This is the tray of a clear, single-use culture dish with a loose lid. Heights are from the bench, radii from the dish's axis.

- Hold 20 ml of medium poured at 50 °C, seen through at least 50 cm² of clear, flat floor that must stay clear of the surface it rests on.
- Rim: plain, 88 mm outside diameter, 13 mm high. Three lid ribs land on it, 120° apart, each 0.55 mm wide, under 14 N in all. The lid may turn and shift.
- In a stack it stands on a flat lid top, inside a bead 0.4 mm high whose 30° inner flank starts at radius 44.5 mm. It must centre within 2 mm, yet slide over the bead when pushed.
- Withstand 70% ethanol wipes and irradiation.
- Mass: 9 g at most. Cost: 3 cents at most.
- Quantity: 20 million a year.

A clear floor at 3 cents points to medical polystyrene, injection moulded against a polished core. Floor and wall are 0.8 mm thick, which gives 7.9 g; 1.0 mm would exceed 9 g. Each lid rib puts 4.7 N on 0.55 x 0.8 mm of rim, about 11 MPa, a quarter of the material's strength.

The wall has 1° of draft, enough to leave the core while keeping about 55 cm² of window. A foot ring 0.3 mm high keeps that window clear at rest. Its land lies just inside the line of the wall, so the stack's load goes almost straight down. Its R0.8 outer edge meets the bead's flank after 1.3 mm of play (about 1 mm at the gate) and rides up it. Inside, the ring falls away at 30° and blends into the floor at R1.5.

The corner between floor and wall has R0.4 against cracks. The gate mark sits on a 1.3 mm flat in the foot, outside the window and flush with the ring. The rim stays plain, so a stripper ring can push the piece off.

CAD program (CadQuery, mm):

```python
"""Base. Stands on its foot: flat floor, drafted wall, plain rim."""

from math import radians, tan
import cadquery as cq

WALL = 0.8  # wall and floor
FILLET_R = 0.4  # inside, where wall and panel meet, against cracks
BASE_D = 88  # outside, at the rim
BASE_H = 13
BASE_DRAFT = 1
CORNER_R = 0.8  # outside, round the heel
FOOT_W = 1.0  # low ring that keeps the floor off the bench
FOOT_H = 0.3
FOOT_RAMP = 30
FOOT_R = 1.5  # blends the ramp, where a pinch bends the floor most
GATE_SEAT = 1.3  # the flat that the gate mark lies on
SEAT_DRAFT = 5
BASE_HEEL = BASE_D / 2 - BASE_H * tan(radians(BASE_DRAFT))
BASE_GATE = BASE_HEEL - FOOT_W


def gate_seat(x, height, ramp_angle):
    """A flat in the crest of a ring; inward it falls like the ring's flank, so that it can't snag in a stack."""
    inward, outward = height / tan(radians(ramp_angle)), height * tan(radians(SEAT_DRAFT))
    return (
        cq.Workplane("XY")
        .moveTo(x, 0)
        .circle(GATE_SEAT / 2)
        .workplane(offset=height)
        .moveTo(x + (outward - inward) / 2, 0)
        .circle((GATE_SEAT + inward + outward) / 2)
        .loft()
    )


rim, floor = BASE_D / 2, FOOT_H + WALL
ramp = FOOT_H / tan(radians(FOOT_RAMP))
heel, toe, root = (BASE_HEEL, 0), (BASE_HEEL - FOOT_W, 0), (BASE_HEEL - FOOT_W - ramp, FOOT_H)
corner = (rim - WALL - (BASE_H - floor) * tan(radians(BASE_DRAFT)), floor)
seat = gate_seat(BASE_GATE, FOOT_H, FOOT_RAMP)

section = cq.Sketch().polygon(
    [(0, FOOT_H), root, toe, heel, (rim, BASE_H), (rim - WALL, BASE_H), corner, (0, floor), (0, FOOT_H)]
)
for point, radius in (heel, CORNER_R), (corner, FILLET_R), (toe, FILLET_R), (root, FOOT_R):
    section = section.reset().vertices(cq.selectors.NearestToPointSelector(point)).fillet(radius)
section.reset()

base = cq.Workplane("XZ").placeSketch(section).revolve(360, (0, 0, 0), (0, 1, 0)).union(seat)

result = base
```
